A table robot of about 8 N stands mainly on two driven wheels, and each needs a tyre with good grip that goes on by hand without glue. The axle is 28 mm above the table. The hub has a 27.4 mm seat, 17.6 mm wide, between flanges of 30.4 mm. Measured from the wheel's middle plane, a motor case stands 14.3 mm inboard and an arm passes 15 mm outboard, and neither may be touched. Top speed is 60 rpm. Sag under load should stay below 1 mm, since posts under the robot have only 2 mm of clearance. The yearly need is 2,000.

The axle height sets the diameter at 56 mm. I make the tyre 26 mm wide, which leaves 1.3 mm to the motor case and 2 mm to the arm.

Solid rubber would be heavy and hard on a load of 4 N, so the tyre is hollow, with a 2 mm wall under 1.6 mm of tread. Natural rubber of 70 Shore A grips well. I expect a sag of 0.4 to 0.9 mm, still to be tested. The tread is two staggered rows of 14 blocks, so that one row bears while the other has a gap.

The bead is 26.8 mm, stretched by 0.6 mm onto the seat, and fills the width between the flanges.

It is pressed in a mould that parts round the crown. The core inside is 48.8 mm across and has to leave through the bead, which must stretch to 1.8 times its size. Rubber does that, so a one-piece core is enough.

CAD program (CadQuery, mm):

```python
"""Tyre. Hollow balloon tyre, 56 x 26, with two staggered rows of stepped blocks."""

import cadquery as cq

TYRE_D, TYRE_W, TREAD_DEPTH, TYRE_WALL, LUGS = 56.0, 26.0, 1.6, 2.0, 14
RIM_D, RIM_W, SEAT_D, FLANGE_T = 30.4, 20.0, 27.4, 1.2
BEAD_D = SEAT_D - 0.6  # the tyre is stretched onto its seat


def tyre_section(inset, bead):
    """Half a balloon section, inset from the top of the tread, closed along the bead."""
    r, half = TYRE_D / 2 - inset, TYRE_W / 2 - inset / 2 - (inset > TREAD_DEPTH) * TYRE_WALL / 2
    points = [(BEAD_D / 2, -bead), (RIM_D / 2 + 0.2, -bead), (19.5, -half), (r - 0.8, -half), (r, -3), (r, 3), (r - 0.8, half), (19.5, half),
              (RIM_D / 2 + 0.2, bead), (BEAD_D / 2, bead)]
    return cq.Sketch().polygon(points + points[:1]).vertices(">>X[-2]").fillet(6.2 - inset)


def revolved(section):
    return cq.Workplane("XZ").placeSketch(section).revolve(360, (0, 0, 0), (0, 1, 0))


def tyre_room():
    return revolved(tyre_section(TREAD_DEPTH + TYRE_WALL, RIM_W / 2 - FLANGE_T - TYRE_WALL - 0.4))


bead = RIM_W / 2 - FLANGE_T
tyre = cq.Workplane("XY")
for side in (-1, 1):
    for width, reach in ((9.5, 4.5), (6.0, TYRE_W)):
        blocks = (
            cq.Workplane("XY")
            .polarArray(TYRE_D / 2 - 3, 90 * (1 + side) / LUGS, 360, LUGS)
            .rect(8, width)
            .extrude(side * reach)
        )
        tyre = tyre.union(blocks)

tyre = (
    tyre.intersect(revolved(tyre_section(0, bead + 0.5)))
    .union(revolved(tyre_section(TREAD_DEPTH, bead)))
    .cut(tyre_room())
)

result = tyre
```
